This part turns an engine's rotation into the stroke of three pump pistons, 6 mm at a radius of 41 mm. Measure from the engine's flange. The shaft is 19.05 mm and ends at 61.5 mm; its 4.76 mm key runs from 14 to 44 mm and stands 2.38 mm proud. Two thrust bearings, 70 x 95 x 18 mm with balls on an 82.5 mm circle, sit either side of the part. The rear one stands square on the housing at 12 mm, so its front is at 30 mm. The front one's back must cross the axis at 36 mm, inclined to give the stroke. In each bearing the washer next to this part has a 70 mm bore and turns with it; the other has a 72 mm bore and is loose until the pump is closed. Within radius 35 mm the pistons' feet come back to 51.7 mm. Thrust reaches 7.2 kN, torque 12.7 N·m, at 3,500 rpm in oil. We build 20,000 a year.

A 6 mm stroke at radius 41 mm needs a face tilted by atan(3/41) = 4.2 degrees. The body is a disc of 88 mm, wide enough to back the 82.5 mm ball circles, with a spigot on each side. Between the bearings only 3 to 9 mm is left at the ball circle, but the two washers squeeze it rather than bend it.

I take C45 steel, forged near to shape, turned, then milled on the incline. Both spigots are 70.02 mm, a light press in the turning washers. They run on into the 72 mm bores of the loose washers and hold these roughly central during assembly. The front spigot stops at 51 mm, short of the piston feet.

The keyway is broached right through, which is simplest to cut. The torque puts 1.33 kN on the key; over 30 x 2.38 mm that is 19 MPa.

CAD program (FreeCAD, mm):

```python
"""Cam."""

import math
import FreeCAD as App
import Part
from FreeCAD import Vector

SHAFT_D = 19.05
KEY = 4.76
PISTON_R = 41
STROKE = 6
TILT = math.atan(STROKE / 2 / PISTON_R)
BEARING_BORE = 70
BEARING_H = 18
BEARING_TIGHT = 0.02
SEAT_Z, CAM_LOW, CAM_FACE, CAM_TOP, CAM_D = 12, 14, 36, 51, 88  # the cam reaches into the loose washer of each bearing, and holds it while the pump is closed
CAM_BACK, KEYWAY_W, KEYWAY_TO = SEAT_Z + BEARING_H, KEY + 0.02, 12.2
SWASH = App.Placement(Vector(0, 0, CAM_FACE), App.Rotation(Vector(1, 0, 0), math.degrees(TILT)))

hub = Part.makeCylinder((BEARING_BORE + BEARING_TIGHT) / 2, CAM_BACK - CAM_LOW, Vector(0, 0, CAM_LOW))
hub = hub.makeChamfer(0.3, [e for e in hub.Edges if e.BoundBox.ZMax < CAM_LOW + 1])
disc = Part.makeCylinder(CAM_D / 2, CAM_TOP - CAM_BACK, Vector(0, 0, CAM_BACK))
bore = Part.makeCylinder(SHAFT_D / 2, CAM_TOP)
cam = hub.fuse(disc).cut(bore)

# the inclined seat of the front bearing
seat = Part.makeCylinder(CAM_D, 20).cut(Part.makeCylinder((BEARING_BORE + BEARING_TIGHT) / 2, 20))
seat.Placement = SWASH
keyway = Part.makeBox(KEYWAY_TO, KEYWAY_W, CAM_TOP, Vector(0, -KEYWAY_W / 2, 0))

result = cam.cut(seat).cut(keyway)
Part.show(result)
```
